180 of these a year hold the small rollers that carry the upper run of a crawler chain, each on one 50 mm shaft that sticks out to one side. The shaft's axis lies 97 mm above the beam's steel top, the chain loads the roller with 2.5 kN at 174 mm from this part's middle plane, and a 12 mm spring pin, 90 mm long, passes level through part and shaft and keeps the shaft from turning or sliding. On the roller's side there are 74 mm from the middle plane to the roller's end, on the other side 51 mm to the edge of the beam's top, and mud lies all round.

The load is small: 2.5 kN × 174 mm = 435 N m. So the stand can be a plain block of S355 flat bar, 101.6 × 50.8 mm, sawn to 145 mm and welded upright on the beam. Its foot has 101.6 × 50.8² / 6 = 43,700 mm³ and sees 10 MPa.

The thickness serves the shaft instead: it gives the bore a length of one shaft diameter, so the overhanging shaft sits firmly. The bore is 50 mm, with a small countersink on the roller's side to lead the shaft in. Above it 23 mm of steel remain.

The 12 mm cross hole runs through the full 101.6 mm width, so the 90 mm pin sits about 6 mm below each face and can be driven out from either side. Outside the bore and this hole, the bar keeps its rolled faces.

The part in CadQuery (millimetres):

```python
"""Carrier stand. The origin lies on the shaft's axis in the middle plane, 97 above the beam's top; y points up and z to the roller."""

import cadquery as cq

CROSS_PIN_D = 12
CARRIER_Z = 719
CARRIER_SHAFT_D = 50
STAND_WIDTH, STAND_THICKNESS, STAND_HEIGHT = 101.6, 50.8, 145
BEAM_TOP = 622

stand = (
    cq.Workplane("XY")
    .box(STAND_WIDTH, STAND_HEIGHT, STAND_THICKNESS)
    .translate((0, BEAM_TOP - CARRIER_Z + STAND_HEIGHT / 2, 0))
    .faces(">Z")
    .workplane(origin=(0, 0, 0))
    .cskHole(CARRIER_SHAFT_D, CARRIER_SHAFT_D + 2, 90)
    .faces(">X")
    .workplane(origin=(0, 0, 0))
    .hole(CROSS_PIN_D)
)

result = stand
```
